Design the reinforcement for the front of a 5 mm plywood frame in an uncrewed aeroplane's nose, where the steered nose wheel is mounted. Two bearing blocks sit behind the frame, held by M4 bolts 14 mm each side of the centre line at 263 and 307 mm above the ground; nuts and 9 mm washers go on this part's front. Rails, a shelf and a tray end in slots of the frame, flush with its front. A landing puts 60 N upwards and 60 N rearwards on the tyre at ground level. The pod here is about 144 mm wide inside its outer surface, with its keel at 250 mm and crown at 407 mm, a 1.2 mm skin and a seam tape along the keel. Two 5 mm air hoses must pass, centred 345 and 354 mm up and 25 mm right of centre, and a battery bay behind the frame, from 320 mm up, must stay reachable through the hatch above it. Petrol vapour is possible. Twelve a year.

A rearward 60 N at the ground is levered by the two blocks, 44 mm apart, into 60 × 307/44 = 420 N at the lower pair of bolts. That pulls the washers into the wood, and 5 mm alone is thin for it. I add 6 mm of birch plywood over the whole face and bond it on, so the bolts clamp 11 mm.

Plywood glues well to the frame and is strong both ways in its plane. It is laser-cut from a flat sheet and should be varnished against fuel. The outline follows the pod's inside and leaves room for the glue line and the keel tape. That holds at the front edge: the pod widens towards the tail, so the gap beside the square-cut edge opens to about 2 mm at the frame. Lay thickened epoxy there before the skin goes on: afterwards the frame closes the wide side, and only the glue line is open in front.

Four 4.5 mm holes take the bolts. A 70 × 36 mm window with 12 mm corners, from 334 to 370 mm up, passes the hoses. Everything above 385 mm is cut away to keep the bay open. Below that the part stands in front of the bay's lowest 65 mm, but not in the way, as the batteries go in from above. It has no other slots, so it also covers those of the frame behind.

The model, in build123d:

```python
"""Nose doubler. Bonded on the nose frame, over its slots: together they take the nose leg's moment.

It is drawn flat: x to the left, y up from the ground, z forward from the frame's front.
In the pod's lines, y runs aft from the nose and z up from the ground.
"""

import math
from bisect import bisect
from functools import cache
from build123d import *

BOND = 0.15  # epoxy line
CLEAR = {3: 3.4, 4: 4.5, 5: 5.5, 6: 6.6}  # ISO 273 clearance holes
POD_ROWS = (  # y, half width, keel, crown, widest line, fullness above and below it, depth of the waist
    (0, 4, 309, 317, 313, 2, 2, 0),
    (10, 21, 295, 338, 315, 2, 2, 0),
    (50, 48, 271, 374, 320, 2.1, 2.1, 0),
    (150, 83, 240, 423, 330, 2.2, 2.3, 0),
    (300, 110, 210, 468, 341, 2.3, 2.5, 0),
    (450, 121, 195, 493, 350, 2.4, 2.6, 0),
    (600, 122, 188, 507, 357, 2.8, 2.6, 0),
    (750, 117, 186, 522, 364, 3.2, 2.6, 0),
    (850, 109, 186, 551, 375, 2.9, 2.6, 0.04),
    (950, 97, 188, 590, 394, 2.6, 2.6, 0.22),
    (1030, 87, 195, 604, 415, 2.6, 2.6, 0.48),
    (1100, 80, 204, 603, 433, 2.7, 2.7, 0.76),
)
POD_WALL = 1.2
LINING = POD_WALL + BOND  # depth of whatever is bonded inside the skin
WAIST_Z, WAIST_SPREAD = 340, 90
POD_DRAFT = math.tan(math.radians(1.3))  # at keel and crown
TAPE_T = 0.3
KEEL_TAPES, CROWN_TAPES = ((40, 129), (187, 285), (349, 452), (532, 625), (803, 1090)), ((40, 124), (503, 700))  # y of both ends of each tape
NOSE_FRAME = (117, 122)
NOSE_DOUBLER = (111, NOSE_FRAME[0])
BLOCK = (42, 26, 14)
BLOCK_Z = (256, 300)
BLOCK_BOLT_X = 14
SIDES = (1, -1)  # left, right
CUT = Mode.SUBTRACT


def polar(radius, degrees):
    return Vector(radius * math.cos(math.radians(degrees)), radius * math.sin(math.radians(degrees)))


@cache
def fair(rows):
    """A batten through the rows: the natural cubic spline of each column over the first."""
    at = [r[0] for r in rows]
    step = [b - a for a, b in zip(at, at[1:])]
    bend = [[0.0] * len(rows[0]) for _ in rows]
    for _ in range(40):
        for k in range(1, len(rows) - 1):
            g, h = step[k - 1], step[k]
            bend[k] = [(6 * ((c - b) / h - (b - a) / g) - g * p - h * q) / (2 * (g + h))
                       for a, b, c, p, q in zip(*rows[k - 1:k + 2], bend[k - 1], bend[k + 1])]

    def row(s):
        k = min(max(bisect(at, s) - 1, 0), len(rows) - 2)
        t = (s - at[k]) / step[k]
        return [(1 - t) * a + t * b + (((1 - t) ** 3 - 1 + t) * p + (t ** 3 - t) * q) * step[k] ** 2 / 6
                for a, b, p, q in zip(rows[k], rows[k + 1], bend[k], bend[k + 1])][1:]
    return row


@cache
def pod_row(y):
    return fair(tuple((math.sqrt(r[0] + 0.5), *r[1:]) for r in POD_ROWS))(math.sqrt(y + 0.5))


def pod_skin(y, turn):
    """A point of the left skin; turn runs from -90 at the keel to 90 at the crown."""
    half, keel, crown, widest, full_up, full_down, waist = pod_row(y)
    c, s, _ = polar(1, turn)
    n, rise = (full_up, crown - widest) if s > 0 else (full_down, widest - keel)
    reach = (abs(s) ** n + abs(c) ** n) ** (-1 / n)
    z = widest + (rise - POD_DRAFT * abs(half * reach * c)) * reach * s
    return Vector(half * reach * c * (1 - waist * math.exp(-((z - WAIST_Z) / WAIST_SPREAD) ** 2)), y, z)


def pod_normal(y, turn):
    return (pod_skin(y + 0.05, turn) - pod_skin(y - 0.05, turn)).cross(pod_skin(y, turn + 0.1) - pod_skin(y, turn - 0.1)).normalized()


def pod_point(y, turn, depth):
    return pod_skin(y, turn) - pod_normal(y, turn) * depth


def pod_lining(y, turn, depth=LINING):
    """The point at that depth under the skin which lies in the station y."""
    start = y
    for _ in range(3):
        start += y - pod_point(start, turn, depth).Y
    return pod_point(start, turn, depth)


TURNS = [7.5 * k - 90 for k in range(25)]


def ring(points):
    """A closed, symmetric section through the points of its left half, keel first."""
    rise = (points[-1] - points[0]).normalized() * POD_DRAFT
    ends = [(rise + (1, 0, 0)) * (points[1] - points[0]).length, (rise - (1, 0, 0)) * (points[-1] - points[-2]).length]
    half = Edge.make_spline(points, ends, parameters=list(range(len(points))), scale=False)
    return Wire([half, half.mirror(Plane.YZ)])


def frame_blank(station):
    """The largest outline that clears the skin and its seam tapes over the frame's thickness."""
    points = []
    for turn in TURNS:
        out = pod_normal(station[0], turn)
        taped_seam = abs(turn) > 80 and any(front < station[0] < back for front, back in (CROWN_TAPES if turn > 0 else KEEL_TAPES))
        p = min((pod_lining(y, turn, LINING + (TAPE_T + BOND) * taped_seam) for y in station), key=lambda q: q.X * out.X + q.Z * out.Z)
        points.append(Vector(p.X, p.Z))
    face = Face(ring(points))
    return face if face.normal_at().Z > 0 else -face


def window(width, heights, radius, x=0):
    with Locations((x, sum(heights) / 2)):
        RectangleRounded(width, heights[1] - heights[0], radius, mode=CUT)


def holes(d, x, *ys):
    with Locations(*{(s * x, y) for s in SIDES for y in ys}):
        Circle(d / 2, mode=CUT)


def thickness(station):
    return station[1] - station[0]


def nose_blank(station):
    add(frame_blank(station))
    window(300, (385, 500), 1)
    window(70, (334, 370), 12)
    holes(CLEAR[4], BLOCK_BOLT_X, *[z + BLOCK[2] / 2 for z in BLOCK_Z])


with BuildPart() as frame:
    with BuildSketch():
        nose_blank(NOSE_DOUBLER)
    extrude(amount=thickness(NOSE_DOUBLER))

result = frame.part
```
